This is the seat on which a 290 kg robot arm is bolted, at the head of a welded pedestal. The arm's foot is 390 mm square and needs a flat, bare face; from the centre, it has four M16 screws on a 335 mm square, which reach 19 mm below that face, and two 12 mm dowels at (130, -170) and (-170, 130). Underneath, a 200 mm square column and four 10 mm gussets are welded on, a hard stop brings 4,500 N m of overturning moment, and 200 pieces are made a year.

Welding a column under a plate pulls it out of flat, so the seat can only be cut afterwards. I take S235 plate 25 mm thick, plasma-cut to 400 mm square, and face 3 mm off after welding. That leaves 22 mm, enough for the 19 mm of M16 thread, which is tapped right through.

The screws lie 67.5 mm outside the column's face. Two of them pull 4,500 / 0.335 = 13.4 kN, and over a section of 400 × 22 mm that makes about 28 MPa.

Four 9 mm holes on a 270 mm square, outside the column, take the M8 screws that hold the plate on posts while it is faced. Their recesses go 5 mm below the finished face and end in the drill's cone. These screws must have low heads, 5 mm high (DIN 7984), which end about 0.6 mm below the finished face. The 8 mm head of a common cap screw would stand 2.4 mm above it, and the cutter would hit it. The dowel holes are reamed through. The faced side stays free of paint, so that the arm sits metal to metal.

The model, in CadQuery:

```python
"""Pedestal top. The origin is the middle of its underside; the arm's seat is at z = 22."""

import math
import cadquery as cq

CLEAR = {3: 3.4, 4: 4.5, 5: 5.5, 6: 6.6, 8: 9, 10: 11, 12: 13, 16: 18}
SINK = {3: 6.5, 4: 8, 5: 10, 6: 11, 8: 15, 10: 18, 12: 20, 16: 26}


def grid(width, height, u=0, v=0):
    return [(u + i * width / 2, v + j * height / 2) for i, j in ((1, 1), (-1, 1), (-1, -1), (1, -1))]


TOP_PLATE = 400
TOP_THICK = 22
BASE_BOLTS = grid(335, 335)
BASE_DOWELS = [(130, -170), (-170, 130)]

plate = (
    cq.Workplane("XY")
    .rect(TOP_PLATE, TOP_PLATE)
    .extrude(TOP_THICK)
    .edges("|Z")
    .fillet(20)
)

# M8 screws with low heads, 5 high, hold a plate on the mill by these holes, with their heads below the face that is cut
clamping = grid(270, 270)
point_angle = 2 * math.degrees(math.atan(0.5 / 0.3))
plate = plate.faces(">Z").workplane().pushPoints(clamping).hole(SINK[8], 5)
plate = (
    plate.faces(">Z")
    .workplane(offset=-5)
    .pushPoints(clamping)
    .cskHole(CLEAR[8], SINK[8], point_angle)
)

# base bolts
plate = plate.faces(">Z").workplane().pushPoints(BASE_BOLTS).hole(16)

# dowels
plate = plate.faces(">Z").workplane().pushPoints(BASE_DOWELS).hole(12)

result = plate
```
